- The work surface of a 400 kN press; tools and work stand on it.
- Datum: the ram's axis at the working face.
- Lower tools clamp in two 14 mm T-slots to DIN 650, running across the press at y = ±90.
- Parts up to 90 in diameter must fall through on the axis. When not needed, a loose plug fills the hole flush: 119.7 in diameter and 20 thick, with 1 mm edge chamfers and a 99 core below. It must bear the full force.
- Underneath: 3 mm of resin on a bed 450 wide, from y = -185 to 190, with a 110 hole. Four M10 threads in the bed at x = ±210, y = ±145.
- Work surface at least 450 x 350; a wall stands at y = 220.
- Load 442 kN. Indoors, oil and dirt. 360 a year.

Tools slide and bear on this face, so I choose C45 over mild steel. It is flame cut from 40 plate, milled, and ground on both faces to 39.5. At 500 x 400 it gives more than the surface asked for and stays 20 clear of the wall.

The T-slots are 23 deep, with a 25 x 9 foot, and leave 16.5 of metal below. They run out at both ends so that the cutter can pass through and chips can be swept out.

The centre hole is 100, with a 120 step 20 deep for the plug. Full force on that step is 442,000/3,026 = 146 MPa, which C45 bears. Between step and slot foot 17.5 of metal remains. The four screw heads sink into counterbores 18 x 12, below the working face and well clear of the slots.

The part in CadQuery (millimetres):

```python
"""Table. The working face is z = 0, the plate lies below it."""

import cadquery as cq

TABLE_W = 500
TABLE_D = 400
TABLE_PLATE, GROUND = 40, 0.25  # ground off each face
TABLE_T = TABLE_PLATE - 2 * GROUND
SLOT_Y, SLOT_W, SLOT_DEPTH, TEE_W, TEE_H = 90, 14, 23, 25, 9  # DIN 650 T-slot 14
TABLE_HOLES, TABLE_CBORE = (420, 290), (18, 12)
DROP_D = 100
PLUG_D = 120
PLUG_T = 20
CLEAR = {4: 4.5, 5: 5.5, 6: 6.6, 8: 9, 10: 11, 12: 13.5}

slots = [(0, -SLOT_Y), (0, SLOT_Y)]

tees = (
    cq.Workplane("XY", origin=(0, 0, -SLOT_DEPTH))
    .pushPoints(slots)
    .rect(TABLE_W, TEE_W)
    .extrude(TEE_H)
)

result = (
    cq.Workplane("XY")
    .rect(TABLE_W, TABLE_D)
    .extrude(-TABLE_T)
    .pushPoints(slots)
    .rect(TABLE_W, SLOT_W)
    .cutBlind(-SLOT_DEPTH)
    .cut(tees)
    .pushPoints([(0, 0)])
    .cboreHole(DROP_D, PLUG_D, PLUG_T)
    .rarray(*TABLE_HOLES, 2, 2)
    .cboreHole(CLEAR[10], *TABLE_CBORE)
)
```
